Three of these make up a small circularly polarised antenna for 5.8 GHz video, so we need 150 a year. Please design one.

The datum is the feed point, at the tip of a coaxial stem. The tip is tinned, 4.4 mm across, with the cable's shield below and its core above, 0.6 mm apart. Each element is a flat loop that starts on one and ends on the other. Its ends are soldered 1.6 mm from the feed point. Its plane is tilted 45 degrees to the stem, and its two neighbours are the same shape, turned by 120 degrees.

The way round, feed included, should be about one wavelength, 51.7 mm, or slightly more. Nothing may stand more than 16 mm from the feed point. The antenna rides outdoors on a quadcopter, gets knocked, and is bent back by hand.

The loop has to conduct, solder easily and survive being bent back, which points to plain copper wire, 0.8 mm thick, formed on a wire bender.

Two straight legs run out from the feed and an arc of 15 mm radius joins them. The legs stand 100 degrees apart, so each lobe keeps within its third of the circle. The corners are bent to 1.6 mm on the wire's centre line, twice its thickness.

The length follows: two legs of 11.7, two corners of 2.7 and an arc of 22.6 make 51.4 mm of wire. With 1.6 mm at each end through the feed it is 54.6 mm, or 1.06 wavelengths. The outside of the wire reaches 15.4 mm.

All of it lies in one plane, so it can be checked flat against a drawing before soldering. How well it matches the cable is still to be measured.

CAD program (CadQuery, mm):

```python
"""Antenna lobe. Two radial legs and an arc, flat in XY, about the feed point."""

import math
import cadquery as cq

LOBE_WIRE = 0.8
LOBE_R = 15
LOBE_ARC = 100
LOBE_CORNER = 1.6
LOBE_REACH = math.sqrt((LOBE_R - LOBE_CORNER) ** 2 - LOBE_CORNER**2)  # where a leg ends
LOBE_SHORT = math.degrees(math.asin(LOBE_CORNER / (LOBE_R - LOBE_CORNER)))  # what a corner takes off the arc
LOBE_ROOT = 1.6


def polar(r, angle):
    return (r * math.cos(math.radians(angle)), r * math.sin(math.radians(angle)))


half = LOBE_ARC / 2
path = (
    cq.Workplane("XY")
    .moveTo(*polar(LOBE_ROOT, -half))
    .lineTo(*polar(LOBE_REACH, -half))
    .tangentArcPoint(polar(LOBE_R, LOBE_SHORT - half), relative=False)
    .threePointArc((LOBE_R, 0), polar(LOBE_R, half - LOBE_SHORT))
    .tangentArcPoint(polar(LOBE_REACH, half), relative=False)
    .lineTo(*polar(LOBE_ROOT, half))
    .wire()
)
root = cq.Plane(origin=(*polar(LOBE_ROOT, -half), 0), xDir=(0, 0, 1), normal=(*polar(1, -half), 0))
lobe = cq.Workplane(root).circle(LOBE_WIRE / 2).sweep(path)

result = lobe
```
